A robot's arm swings forwards and back on a drive set into the side of its torso. This part houses that drive and ties it to the torso wall.

The wall is 8 mm thick, with an octagonal opening of 85.2 mm over flats, corners rounded to 5 mm, and four M4 threads on a 96 mm circle opposite the diagonal flats. The drive's front face must stand 6 mm outside the wall. A plastic hood is held by two M3 screws on the same 96 mm circle, at top and bottom.

From the front face inwards: bearing 76 x 8, ring gear 76 x 13 with four round keys 1.5 proud, stator 74 x 18 centred 33 deep, and a 26 mm rotor bearing in the rear wall; 48 mm in all. The retaining ring takes eight M3 on 82. A 64 mm board and its cover, on four M3, go behind.

The joint gives 60 N m at peak. Indoors; 60 a year.

Only 6 mm may stand outside the wall, so the case passes through it and hangs on a flange at its front. The flange is 6 mm thick and 106 mm across, and lies on the wall's outer face.

Four M4 screws on the 96 mm circle carry 60 N m at 60 / (4 x 0.048) = 313 N each, which friction under a tightened M4 can hold. The two tapped M3 holes for the hood lie between them.

Behind the flange the body is an octagon of 84 mm over flats, 0.6 mm clear of the opening on each side. The eight ring screws stand in its corners, where the wall round the 76 mm bore is thickest.

All seats are bored from the front in one setting, so bearing, ring gear and stator share an axis. The load is spread over a stout ring of metal, so 6061 is enough. The 3 mm rear wall has holes for the motor's leads, and three 2.5 mm pads that hold the board.

The part in build123d (millimetres):

```python
"""Shoulder pitch case. Passes through the side wall and is screwed to it by its flange. On the robot z points out of the torso and x points down."""

import functools
import math
from dataclasses import dataclass
from build123d import *

PITCH = {2.5: 0.45, 3: 0.5, 4: 0.7, 5: 0.8, 6: 1, 8: 1.25}
CLEARANCE = {2.5: 2.9, 3: 3.4, 4: 4.5, 5: 5.5, 6: 6.6}
LEAD_IN = 0.5
PRESS = 0.02
SLIP = 0.04
DOWEL = 4
DOWEL_HOLE = 6


@dataclass(frozen=True)
class Size:
    """One size of joint drive. Its origin is the middle of the case's front face, the output points to +z, the cable comes in from +x."""

    name: str
    bore: float  # outside of the crossed-roller bearing and of the reducer
    race: float  # bore of the crossed-roller bearing
    gears: float  # length of the reducer
    length: float  # front face to the back of the rear wall
    gap: float  # diameter of the motor's air gap
    stack: float
    web: float  # thickness of the rotor's disc
    module: float
    teeth: tuple  # ring gear, first sun, second sun
    faces: tuple  # width of each stage
    tie_pcd: float
    tie_angles: tuple
    bolt: int  # output screws
    bolt_pcd: float
    cavity: float  # room for the driver board
    boss: float  # the carrier's spigot in the output flange
    pilot: float  # the output flange's spigot in the next link
    plug: float  # the next link's hexagon, over its flats
    pull: tuple  # screws that draw the plug against its socket: thread, places along a flat
    leads: tuple  # radius at which the motor's leads leave the winding, and of their holes
    rated: float
    peak: float

    @property
    def ratio(self):
        ring_gear, *suns = self.teeth
        return round(math.prod(1 + ring_gear / sun for sun in suns), 2)

    @property
    def floor(self):
        return REAR_WALL - self.length

    @property
    def motor_front(self):
        return -RACE_WIDTH - self.gears

    @property
    def motor_middle(self):
        return (self.motor_front + self.floor) / 2

    @property
    def disc(self):
        """Back and front of the rotor's disc."""
        back = self.floor + READER[1] + READER_GAP + TARGET
        return back, back + self.web

    @property
    def sun(self):
        """Back and front of the reducer's first stage."""
        return self.motor_front + 2, self.motor_front + 2 + self.faces[0]

    @property
    def long_ties(self):
        return tuple(angle for angle in self.tie_angles if angle not in KEEP_ANGLES)

    @property
    def sunk_ties(self):
        """The small drives' rings take countersunk screws, the others cap screws, which are sold longer."""
        return self.name == "Small"

    @property
    def tie_seat(self):
        return RETAINER if self.sunk_ties else TIE_SEAT

    @property
    def cover_angles(self):
        return self.tie_angles[1:3] + self.tie_angles[5:7]

    @property
    def board(self):
        return -self.length - PAD_HEIGHT

    @property
    def leads_level(self):
        """Where the chain's leads enter their plugs."""
        return self.board - BOARD_THICKNESS - CONNECTOR[2] / 2


EIGHT = tuple(22.5 + 45 * k for k in range(8))
FOUR = (45, 135, 225, 315)
SQUARE = (0, 90, 180, 270)
MEDIUM = Size("Medium", 76, 60, 13, 48, 60, 18, 4, 0.5, (136, 44, 36), (2, 5), 82, EIGHT, 4, 50, 72, 32, 39, 33, (4, (-4.4, 4.4)), (31.9, 30.9), 20, 60)
RACE_WIDTH = 8  # THK RA8008, RA6008, RA5008
ROTOR_BEARING = (17, 26, 5)  # ISO 15, 6803
WAVE_WASHER = (22.4, 25.8, 0.25, 1, 4)  # behind the rear bearing: bore, outside, strip, fitted height (1.5 when free), waves
STATOR_STEP = 1  # the stator's seat lies this much inside the reducer's
REAR_WALL = 3
RETAINER = 4
KEY_RADIUS, KEY_HEIGHT = 4.2, 1.5  # four keys on the ring gear
TIE = 3
KEEP_ANGLES, KEEP_SCREW = (112.5, 292.5), 10  # a drive on long ties has here two short screws for its retaining ring, and two dowels in its back
READER, READER_GAP, TARGET, READER_LEAD = (43, 3.5), 1, 1, (6.5, 19.75, 330)  # the rotor's inductive encoder; the hole for its lead: diameter, radius, angle
TIE_SEAT = 1.2
PAD_HEIGHT, PAD_WIDTH, PAD_RADIUS, PAD_ANGLES = 2.5, 7, 27, (60, 180, 300)
BOARD_THICKNESS = 1.6
LEAD_HOLE = 3.8
PHASE_ANGLES = (134, 120, 106)
THERMISTOR_ANGLE = 163
CONNECTOR = (7.5, 16, 5.6)
ARM_FLATS = 84
SHOULDER_FLANGE, FLANGE_THICKNESS, FLANGE_SCREWS = 53, 6, 48
LOW = (Align.CENTER, Align.CENTER, Align.MIN)


def polar(radius, angle):
    return radius * math.cos(math.radians(angle)), radius * math.sin(math.radians(angle))


def circle_of(diameter, angles):
    return [polar(diameter / 2, a) for a in angles]


def octagon(flats, radius=0):
    return [(*polar(flats / 2 / math.cos(math.pi / 8), a), radius) for a in EIGHT]


def path_edges(points, closed=True):
    """Lines through (x, y) or (x, y, radius), with tangent arcs at the corners that have a radius."""
    spots, edges, ends = [Vector(p[0], p[1]) for p in points], [], []
    for k, here in enumerate(spots):
        radius = points[k][2] if len(points[k]) > 2 else 0
        back, on = (spots[k - 1] - here).normalized(), (spots[(k + 1) % len(spots)] - here).normalized()
        half = math.radians(back.get_angle(on)) / 2
        if radius and half < 1.565:
            cut = radius / math.tan(half)
            ends.append((here + back * cut, here + (back + on).normalized() * (radius / math.sin(half) - radius), here + on * cut))
        else:
            ends.append((here,))
    for k, end in enumerate(ends):
        if len(end) == 3:
            edges.append(Edge.make_three_point_arc(*end))
        start = ends[(k + 1) % len(ends)][0]
        if (closed or k < len(ends) - 1) and (start - end[-1]).length > 1e-6:
            edges.append(Edge.make_line(end[-1], start))
    return edges


def outline(points):
    """The face inside a closed path, looking along +z."""
    area = sum(a[0] * b[1] - b[0] * a[1] for a, b in zip(points, [*points[1:], points[0]]))
    return Face(Wire(path_edges(list(points) if area > 0 else list(points)[::-1])))


def slab(points, z0, z1, plane=Plane.XY, mode=Mode.ADD):
    """Extrudes an outline from z0 to z1 of a plane."""
    return extrude(plane.offset(z0) * outline(points), amount=z1 - z0, dir=plane.z_dir, mode=mode)


def slot(a, b, width):
    """A round-ended slot between two centres."""
    along = (Vector(*b) - Vector(*a)).normalized() * (width / 2)
    across = Vector(-along.Y, along.X)
    corners = (Vector(*a) - along - across, Vector(*b) + along - across, Vector(*b) + along + across, Vector(*a) - along + across)
    return [(p.X, p.Y, width / 2) for p in corners]


def turned(profile, mode=Mode.ADD):
    """Revolves (radius, z) corners about z."""
    return revolve(Plane.XZ * outline(profile), Axis.Z, mode=mode)


def ring(inner, outer, z0, z1):
    return [(inner / 2, z0), (outer / 2, z0), (outer / 2, z1), (inner / 2, z1)]


def holes(profile, spots, plane=Plane.XY, z=0, up=True):
    """Cuts a hole of (radius, depth) corners at each spot of a plane, entering from above or from below."""
    wall = [(0, -profile[0][1]), *((r, -depth) for r, depth in profile), (0, -profile[-1][1])]
    cutter = Solid.revolve(Plane.XZ * outline(wall), 360, Axis.Z)
    add([plane.location * Pos(x, y, z) * Rot(0 if up else 180, 0, 0) * cutter for x, y in spots], mode=Mode.SUBTRACT)


def plain(diameter, depth):
    return [(diameter / 2, 0), (diameter / 2, depth)]


def tapped(thread, depth):
    """A blind thread, with the tap drill's hole below it."""
    core = round(thread - PITCH[thread], 1 if thread > 2.5 else 2)
    return plain(thread, depth) + [(core / 2, depth), (core / 2, depth + 3 * PITCH[thread])]


@functools.cache
def drive_room(size, length):
    """What is cut out of a case: seats from the front and, if it is longer than the drive, the board's room from behind."""
    floor, stator, seat, ledge = size.floor, size.bore / 2 - STATOR_STEP, ROTOR_BEARING[1] / 2, size.motor_middle - size.stack / 2
    bottom = floor - 1 - WAVE_WASHER[3]
    with BuildPart() as room:
        turned([(0, 0), (size.bore / 2 + LEAD_IN, 0), (size.bore / 2, -LEAD_IN), (size.bore / 2, size.motor_front), (stator, size.motor_front), (stator, ledge), (stator - 1.2, ledge), (stator - 1.2, floor),
                (seat + 3, floor), (seat + 3, floor + 4), (seat + LEAD_IN, floor + 4), (seat, floor + 4 - LEAD_IN), (seat, bottom), (seat - 1.6, bottom), (seat - 1.6, -size.length), (0, -size.length)])
        for angle in SQUARE:
            with Locations((*polar(size.bore / 2 + KEY_HEIGHT - KEY_RADIUS, angle), size.motor_front)):
                Cylinder(KEY_RADIUS, -size.motor_front, align=LOW)
        for diameter, *spot in (READER_LEAD, *((LEAD_HOLE, size.leads[1], angle) for angle in (*PHASE_ANGLES, THERMISTOR_ANGLE))):
            with Locations((*polar(*spot), -size.length)):
                Cylinder(diameter / 2, REAR_WALL, align=LOW)
        if length > size.length:
            turned(ring(0, size.cavity + 8, -length, -size.length))
    return room.part


def fit_drive(size, length, place=Location(), covered=True):
    """Turns a solid block into a drive's case: seats, pads that carry the board and lead in what closes the back, and threads for ring and cover, or holes for long ties and dowels."""
    plane = Plane(place)
    add(place * drive_room(size, length), mode=Mode.SUBTRACT)
    with BuildPart() as pads:
        for angle in PAD_ANGLES:
            slab(slot(polar(PAD_RADIUS, angle), polar(size.cavity / 2 + 2, angle), PAD_WIDTH), size.board, -size.length)
        Cylinder(size.cavity / 2 - (SLIP if covered else 0.3) if length == size.length else size.cavity, 4 * size.length, mode=Mode.INTERSECT)
    if length == size.length:
        add(place * pads.part)
    else:
        for spot in circle_of(2 * PAD_RADIUS, PAD_ANGLES):
            with Locations(place * Pos(*spot, size.board)):
                Cylinder(3, PAD_HEIGHT, align=LOW)
    holes(plain(2.5, PAD_HEIGHT + REAR_WALL), circle_of(2 * PAD_RADIUS, PAD_ANGLES), plane, size.board, up=False)
    holes(tapped(TIE, KEEP_SCREW - size.tie_seat + 1.5), circle_of(size.tie_pcd, size.tie_angles if covered else KEEP_ANGLES), plane)
    if covered:
        holes(tapped(TIE, 9.5), circle_of(size.tie_pcd, size.cover_angles), plane, -length, up=False)
    else:
        holes(plain(CLEARANCE[TIE], length), circle_of(size.tie_pcd, size.long_ties), plane)
        holes(plain(DOWEL - PRESS, DOWEL_HOLE), circle_of(size.tie_pcd, KEEP_ANGLES), plane, -length, up=False)


with BuildPart() as case:
    slab(octagon(ARM_FLATS), -MEDIUM.length, 0)
    turned(ring(0, 2 * SHOULDER_FLANGE, -FLANGE_THICKNESS, 0))
    fit_drive(MEDIUM, MEDIUM.length)
    holes(plain(CLEARANCE[4], FLANGE_THICKNESS), circle_of(2 * FLANGE_SCREWS, FOUR))
    holes(plain(3, FLANGE_THICKNESS), circle_of(2 * FLANGE_SCREWS, (0, 180)))

result = case.part
```
